Three identical gears carry the drive from the rear axle of a pipe robot to the front one, so we need 180 a year. Their pins stand in a line, 93 mm apart. Each end pin is 69 mm from its axle, whose gear has module 1.5, 30 teeth, a 20° pressure angle and a width of 8 mm.

The worst case is all the drive going to the front wheels: 20 N m at an axle gear, 30 at the peak, in either direction, at up to 25 rpm. Each gear turns on a fixed 12 mm pin by a pressed-in composite bush, 14 mm outside, with a 20 mm flange on one side and a barrel 8 mm long.

The hull's floor lies 49 mm below the pins and the lid 50 mm above. Grease and dry nitrogen surround the gears.

The spacing settles the teeth: 93 mm at module 1.5 is 62 teeth, and (62 + 30) × 1.5 / 2 gives the 69 mm to the axles. The tip diameter is 96 mm, which clears the floor by 1 mm.

At the axle gear's 22.5 mm radius, 20 N m is 889 N. An idler's tooth is bent one way by one neighbour and the other way by the next. The root sees about 889 / (8 × 1.5 × 0.42) = 176 MPa each way, so I use 16MnCr5, hobbed and case hardened. The 8 mm face matches the axle gears and the bush's barrel.

Both meshes push the gear the same way, so the bush carries 1,780 N, or 1,780 / (12 × 8) = 18.5 MPa, and half as much again at the peak. The 14 mm bore is ground after hardening to hold the bush true, and has a 0.5 mm lead-in on the side where the bush enters.

The body stays a plain disc. Holes would save weight that this carriage can use and would add an operation.

The model, in CadQuery:

```python
"""Idler."""

import math
import cadquery as cq

LEAD = 0.5  # lead-in chamfer
TRAVEL_M = 1.5
IDLER_TEETH = 62
GEAR_W = 8
BACKLASH = 0.12
BORE = 14


def polar(r, degrees):
    return r * math.cos(math.radians(degrees)), r * math.sin(math.radians(degrees))


def gear(module, teeth, backlash=BACKLASH):
    """Involute teeth of 20 degrees; the first stands on x."""
    pitch = module * teeth / 2
    base, tip, root = pitch * math.cos(math.radians(20)), pitch + module, pitch - 1.25 * module

    def involute(r):
        a = math.acos(base / r)
        return math.degrees(math.tan(a) - a)

    def half(r):
        return math.degrees((math.pi * module - 2 * backlash) / 4 / pitch) + involute(pitch) - involute(r)

    profile = cq.Workplane("XY").moveTo(*polar(root, -half(root)))
    for k in range(teeth):
        middle = 360 * k / teeth
        if k:
            profile = profile.lineTo(*polar(root, middle - half(root)))
        profile = (
            profile
            .threePointArc(polar(pitch, middle - half(pitch)), polar(tip, middle - half(tip)))
            .lineTo(*polar(tip, middle + half(tip)))
            .threePointArc(polar(pitch, middle + half(pitch)), polar(root, middle + half(root)))
        )
    return profile.close()


wheel = (
    gear(TRAVEL_M, IDLER_TEETH)
    .extrude(GEAR_W)
    .faces(">Z")
    .workplane(origin=(0, 0, GEAR_W))
    .cskHole(BORE, BORE + 2 * LEAD, 90)
)

result = wheel
```
